A screwed hatch closes an opening in the thin plastic deck of an outdoor robot, and the deck is too soft to hold screws or press evenly on a seal. This part stiffens it from below.

From the opening's front edge and the centre line, the opening is 130 mm long and 98 wide; a neck 54 mm wide runs on to 149 mm. The deck, as formed, is 2.4 to 3 mm thick. The hatch has M3 screws 4 and 126 mm back, 45 mm to each side. Its foam gasket, 5 mm wide and 3 thick, lies on the deck round the opening and should be squeezed by 30%.

A block of foam that seals the cables fills the neck from below and needs 57 mm of width there. Hands reach through the opening to fuses and plugs, and posts stand from 176 mm back. The hatch comes off often, in the wet; 200 a year.

The hatch's pull has to reach the deck all round, so the part is a flat steel ring glued under it: 174 x 122 mm, laser-cut from 2.5 mm S235. It has no bends. Its rim is at least 12 mm wide, which backs the whole 5 mm gasket and leaves width for the adhesive.

The screws stand inside the deck's opening, so a small lug fills each corner there. Elsewhere the ring follows the opening's edge and takes no room from hands. At the neck it is cut 57 mm wide for the foam block.

Each lug has a 4.2 mm hole for a pressed-in M3 standoff, as 2.5 mm of sheet would soon lose its thread. The standoffs are 8 mm long from the ring's underside. At 7 mm they would end 2.1 mm above a 2.4 mm deck but only 1.5 mm above a 3 mm one, less the adhesive's thickness: the gasket would be squeezed by 50% or more. While the adhesive sets, the standoffs are screwed to a flat plate that stands on the deck on 2.1 mm shims. That leaves 8 - 2.5 - 2.1 = 3.4 mm for deck and adhesive, so the adhesive sets 0.4 to 1 mm thick and takes up the deck's spread. The hatch stops on them, so the gasket is then squeezed from 3 to 2.1 mm, however hard the screws are turned. Zinc keeps off rust.

The model, in build123d:

```python
"""Hatch frame. Glued under the deck, round its opening; a lug in each corner takes a standoff.

x runs back, and x = 0 lies 12 mm behind the opening's front edge; z = 0 is the ring's underside.
"""

from build123d import *

DECK_PORT = [(-12, 49, 4), (118, 49, 4), (118, 27, 2), (137, 27, 4)]  # half of the opening under the hatch, with a neck for the payload's cables
HATCH_SCREWS = [(x, y) for x in (-8, 114) for y in (-45, 45)]
FRAME_X = (-24, 150)
FRAME_Y = 61
FRAME_T = 2.5
FRAME_LUG = 6
SEAL_SQUEEZE = 1.2


def both_sides(half):
    """A half outline and its mirror image in the second coordinate."""
    return [*half, *[(a, -b, *r) for a, b, *r in reversed(half) if b]]


def outline(points, radius=0):
    """A flat face through points; a point's third number, or radius, rounds its corner."""
    with BuildSketch() as face:
        with BuildLine():
            Polyline(*[p[:2] for p in points], close=True)
        make_face()
        for p in points:
            if r := p[2] if len(p) > 2 else radius:
                fillet(face.vertices().sort_by_distance((p[0], p[1], 0))[0], r)
    flat = face.sketch.face()
    return flat if flat.normal_at().Z > 0 else -flat


STANDOFF_D = 4.2  # self-clinching, M3 x 8; their tops are held 2.1 above the deck while the adhesive sets

(front, edge, _), (rear, _, _), (_, neck, _), (end, _, _) = DECK_PORT
(x0, _), (x1, y) = HATCH_SCREWS[0], HATCH_SCREWS[-1]
lug, seal = y - FRAME_LUG, neck + SEAL_SQUEEZE + 0.3
opening = [(front, lug), (x0 + FRAME_LUG, lug), (x0 + FRAME_LUG, edge), (x1 - FRAME_LUG, edge), (x1 - FRAME_LUG, lug), (rear, lug), (rear, seal), (end + 1, seal)]
with BuildPart() as frame:
    with BuildSketch():
        with Locations((sum(FRAME_X) / 2, 0)):
            RectangleRounded(FRAME_X[1] - FRAME_X[0], 2 * FRAME_Y, 8)
        add(outline(both_sides(opening), 3), mode=Mode.SUBTRACT)
        with Locations(*HATCH_SCREWS):
            Circle(STANDOFF_D / 2, mode=Mode.SUBTRACT)
    extrude(amount=FRAME_T)

result = frame.part
```
